- Cross-piece of the yoke that holds a camera; the roll motor turns it. Datum: the roll axis and the motor's front face.
- The shaft, 7.97 mm thick, stands 13 mm out of the face, with a 3 mm cross hole 7 mm out.
- Two arms run forward, their inner faces 80 mm to the left and 107 mm to the right. Each is 18 mm high, with a slot 6.05 mm wide and 1.5 mm deep, centred 10 mm ahead of the motor's face, and two M3 holes 10 mm apart.
- At 3 g each arm brings about 15 N, and 0.9 N m of twist about the bar's length. Motor torque: 0.27 N m.
- Roll range: 35° each way. A 3 mm pin, 10.5 mm below the axis, stands 3 mm out of the motor's face as a stop.
- The camera sweeps everything beyond 16 mm from that face.
- 100 a year.

The bar must be stiff, and flat enough to pass behind the camera. I mill it from 6061-T6 flat bar with its boss up.

Its section is 18 mm high and 6 mm thick, and its front face is 13 mm from the motor, 3 mm short of the sweep. Twist of 0.9 N m makes about 5 MPa.

The ends reach 81.5 and 108.5 mm from the axis, so each enters its arm's slot by 1.5 mm. That key takes the twist, and two M3 screws in blind threads only hold it home. In 6 mm of thickness they leave 1.5 mm of metal on each side.

A 22 mm boss, 12 mm deep with the bar, runs 1 mm off the motor. Its 8 mm bore takes the shaft, with a cross pin and retaining compound. A curved groove in its face, 4 mm wide and 2.5 mm deep, lets the stop pin travel the range and about 3° more.

CAD program (build123d, mm):

```python
"""Yoke bar. About the roll axis, from its front face; its boss is pinned on the roll drive's shaft"""

from build123d import *

M3_CORE, TAP_DEPTH, CORE_DEPTH = 2.5, 10, 12  # blind M3 holes
LEAD_IN, CROSS_PIN_D = 0.3, 3
AXIS_BEARING = (8, 16, 5)  # 688
JOURNAL_D = AXIS_BEARING[0]
BOSS_D = 22
BOSS_L = 12
STOP_R = 10.5
NOTCH_W = 4
NOTCH_DEPTH = 2.5
ROLL_X = -17
ROLL_RANGE = (-35, 35)
YOKE_X = (-97, 90)
YOKE_T = 6
YOKE_H = 18
YOKE_KEY = 1.5
YOKE_SCREWS = 10
BELOW = (Align.CENTER, Align.CENTER, Align.MAX)
ABOVE = (Align.CENTER, Align.CENTER, Align.MIN)


def blind_m3():
    """A tapped hole below z = 0, with its core hole."""
    with BuildPart() as hole:
        Cylinder(1.5, TAP_DEPTH, align=BELOW)
        Cylinder(M3_CORE / 2, CORE_DEPTH, align=BELOW)
    return hole.part


ROLL_NOTCH = [270 + a for a in ROLL_RANGE]
BAR_ENDS = (YOKE_X[0] - YOKE_KEY - ROLL_X, YOKE_X[1] + YOKE_KEY - ROLL_X)


def stop_notch(start, end):
    """The drive's stop pin runs in it."""
    with BuildSketch() as notch:
        SlotArc(Edge.make_circle(STOP_R, start_angle=start, end_angle=end), NOTCH_W)
    return notch.sketch


def bar_outline():
    with BuildSketch() as outline:
        with Locations((sum(BAR_ENDS) / 2, 0)):
            Rectangle(BAR_ENDS[1] - BAR_ENDS[0], YOKE_H)
        Circle(BOSS_D / 2)
        fillet(outline.vertices().filter_by_position(Axis.X, -BOSS_D / 2, BOSS_D / 2), 6)
    return outline.sketch


hole = blind_m3()
with BuildPart() as bar:
    extrude(bar_outline(), YOKE_T)
    Cylinder(BOSS_D / 2, BOSS_L, align=ABOVE)
    with Locations((0, 0, BOSS_L)):
        CounterSinkHole(JOURNAL_D / 2, JOURNAL_D / 2 + LEAD_IN, counter_sink_angle=90)
    with Locations((0, 0, BOSS_L / 2)):
        Cylinder(CROSS_PIN_D / 2, 2 * BOSS_D, rotation=(90, 0, 0), mode=Mode.SUBTRACT)
    with BuildSketch(Plane.XY.offset(BOSS_L)):
        add(stop_notch(*ROLL_NOTCH))
    extrude(amount=NOTCH_DEPTH, dir=(0, 0, -1), mode=Mode.SUBTRACT)
    for s, x in zip((-1, 1), BAR_ENDS):
        with Locations(Pos(x, 0, YOKE_T / 2) * Rot(0, 90 * s, 0)):
            with GridLocations(0, YOKE_SCREWS, 1, 2):
                add(hole, mode=Mode.SUBTRACT)

result = bar.part
```
